Where a robot's upper arm meets its shoulder housing, a ring of screws must be hidden and kept free of dust and coolant mist.

- Seat: 136 mm across and 14 mm wide, measured from the end of the housing's socket.
- Beyond the seat the housing rises to 141 mm. On the other side the arm tube starts at 138 mm.
- Twelve M5 countersunk screws lie in the seat, 7 mm from its end. Their recesses are 12 mm across.
- The cover goes on after the screws. It waits on the arm tube and is then moved over them.
- A technician must be able to take it off and put it back.
- It should lie about level with the housing and have no edge that catches a sleeve.
- 150 a year.

The cover has to pass a 138 mm tube and then close on a 136 mm seat, so it must stretch. A plain rubber band does that with no fastener. EPDM stands air and water-based mist well; oily coolant would swell it in time, and it is then replaced.

The band is cut from extruded tube, so it needs no mould of its own. Its bore is 132 mm. On the seat it is stretched by 3.0%, and sliding over the tube takes only 4.5%, which can be done by hand. A bore of 135 mm would be stretched by 0.7%, but that is only 1 mm, and the bore of extruded tube of this size scatters by about as much, so a wide one would lie loose and let mist in.

It is cut 14 mm wide, and draws in to 13.8 mm when stretched on the seat. The screw recesses take up 12 mm of that, so 0.9 mm of rubber seals on each side of them. With a wall of 2.5 mm the fitted band comes out close to 141 mm, level with the housing. Toward the arm tube, which starts at 138 mm, a square edge would stand 1.5 mm proud and could catch a sleeve. So that outer edge has a bevel of 1.5 mm, which brings it down to the tube. The band must go onto the tube with its bevel facing away from the housing.

The model, in OpenSCAD, shows the band unstretched:

```openscad
// Shoulder band. z = 0 lies at the housing's step, and z = 14 at the socket's end, toward the arm tube.

$fn = 240;

GRIP = 2; // the band's bore is this much under its seat, on the radius
RUBBER = 2.5; // the band's wall
BEVEL = 1.5; // brings the outer edge down to the arm tube

seat = 136; // the socket's outside, where the band lies
width = 14;

bore = seat - 2 * GRIP;

module ring(inside, outside, z0, z1, bevel) {
    rotate_extrude()
        polygon([
            [inside / 2, z0],
            [outside / 2, z0],
            [outside / 2, z1 - bevel],
            [outside / 2 - bevel, z1],
            [inside / 2, z1]
        ]);
}

ring(bore, bore + 2 * RUBBER, 0, width, BEVEL);
```
